- Right rear upright in the tower of a delivery robot. Datum: the robot's centre at floor level; x right, y rear, z up (mm).
- Foot on a steel floor at z = 282, head under a roof sheet at z = 922. An M5 screw comes in at each end, along the axis at (152, 186).
- A bulkhead lies against its front at y = 180, held by M4 screws from the front at x = 139, z = 495 and 580.
- The outer side panel has moulded screw bosses that end at x = 170, y = 198, at z = 330, 610 and 870. Their 4.2 mm thread-forming screws are driven from inside, reached from the rear.
- When someone leans on the tower, the head takes 40 N sideways in any direction.
- Quantity: 3,000 a year.

All the interfaces run along one straight line, so an aluminium extrusion does most of the work, and only sawing, drilling and tapping remain.

The section is an angle of 4 mm walls: a front leg 38 mm wide against the bulkhead, and a side leg 26 mm deep against the panel's bosses. It stays open to the rear, so that a screwdriver reaches the side screws. A thick port on the front leg has a 4.2 mm bore, which is the tapping size for M5; both ends are threaded 16 mm deep. The M4 threads go straight into the 4 mm leg.

If the post stood alone as a cantilever, 40 N at its head would bend it with 24 N m at the lowest panel hole. In the weaker direction that gives about 45 MPa, well inside 6063-T6. The bulkhead shortens that length in practice. The post is hidden and indoors, so it stays uncoated.

The part in CadQuery (millimetres):

```python
"""Right rear post."""

import cadquery as cq

CLEAR = {3: 3.4, 4: 4.5, 5: 5.5, 6: 6.6, 8: 9, 10: 11}  # clearance holes, ISO 273
SHEET_T = 2
THREAD_DEPTH = 16
FLOOR_Z = 282
ROOF_Z = 924
ROOF_UNDER = ROOF_Z - SHEET_T
PORT_D = 4.2
REAR_POST_X, REAR_POST_Y, REAR_POST_T, REAR_PORT = (132, 170), (180, 206), 4, (152, 186)
BULKHEAD_SCREWS = [(139, 580), (139, 495)]
SHELL_BOSS_Y = 198
SHELL_BOSS_Z = (330, 610, 870)


def make_right_rear_post():
    (x0, x1), (y0, y1), t = REAR_POST_X, REAR_POST_Y, REAR_POST_T
    px, py = REAR_PORT
    length = ROOF_UNDER - FLOOR_Z

    port_bottom = cq.Workplane("XY", origin=(px, py, FLOOR_Z))
    port_top = cq.Workplane("XY", origin=(px, py, ROOF_UNDER))
    front = cq.Workplane("XZ", origin=(0, y0, 0))
    side = cq.Workplane("YZ", origin=(x1, 0, 0))

    return (
        cq.Workplane("XY", origin=(0, 0, FLOOR_Z))
        .polyline([(x0, y0), (x1, y0), (x1, y1), (x1 - t, y1), (x1 - t, y0 + t), (px + 5.5, y0 + t), (px + 5.5, py + 5.5), (px - 5.5, py + 5.5), (px - 5.5, y0 + t), (x0, y0 + t)])
        .close()
        .extrude(length)
        .edges("|Z")
        .fillet(1)
        .cut(port_bottom.circle(PORT_D / 2).extrude(length))
        .cut(port_bottom.circle(5 / 2).extrude(THREAD_DEPTH))
        .cut(port_top.circle(5 / 2).extrude(-THREAD_DEPTH))
        .cut(front.pushPoints(BULKHEAD_SCREWS).circle(4 / 2).extrude(-t))
        .cut(side.pushPoints([(SHELL_BOSS_Y, z) for z in SHELL_BOSS_Z]).circle(CLEAR[4] / 2).extrude(-t))
    )


result = make_right_rear_post()
```
